Opposite its servo, a robot's tail arm swings on a fixed steel pin, and this bush is the bearing between them; five are needed a year. The arm's printed hub has a reamed 5 mm hole, 10.5 deep from its end face and with a 0.3 chamfer. The pin's journal is 2.9 mm in diameter and 6.5 long, tapered over its last 0.7, and starts from a 6 mm shoulder 1.6 mm off the hub's face, against which the arm may float but not rub on bare nylon. With the tail swung fully aside and pressed on the ground, the bush takes about 45 N; it moves slowly, through 120 degrees at most, in dust and without oil.

Slow swings, dust and no oil point to acetal on steel. The journal bears on about 5 mm of the bore, so the pressure is 45 / (2.9 x 5) = 3 MPa, which acetal takes dry.

The bush is turned from bar. Its seat is 6 mm long and knurled to 5.08 mm, so it grips in the 5 mm hole without glue. The knurl is rolled while the bar is still solid, and the bore follows in the same chucking. A 3 mm bore leaves 0.1 of play on the pin, some of which the press fit may use up.

A flange, 7.5 x 1 mm, lies on the hub's face and meets the pin's shoulder. That leaves 0.6 of end float. Chamfers of 0.3 at the seat's end and the bore's mouth help the bush into the hub and the pin into the bush.

CAD program (CadQuery, mm):

```python
"""Idler bush. The flange's seat on z = 0."""

import cadquery as cq

EDGE = 0.3  # lead-in of turned pieces and their seats
BUSH_D = 5.08
BUSH_BORE = 3
BUSH_L = 6
BUSH_FLANGE_D = 7.5
BUSH_FLANGE_T = 1


def turned(profile):
    """The body of revolution of a (radius, z) outline."""
    return cq.Workplane("XZ").polyline(profile).close().revolve(360, (0, 0), (0, 1))


c = EDGE

result = turned([
    (BUSH_BORE / 2, -BUSH_L),
    (BUSH_D / 2 - c, -BUSH_L),
    (BUSH_D / 2, c - BUSH_L),
    (BUSH_D / 2, 0),
    (BUSH_FLANGE_D / 2, 0),
    (BUSH_FLANGE_D / 2, BUSH_FLANGE_T),
    (BUSH_BORE / 2 + c, BUSH_FLANGE_T),
    (BUSH_BORE / 2, BUSH_FLANGE_T - c),
])
```
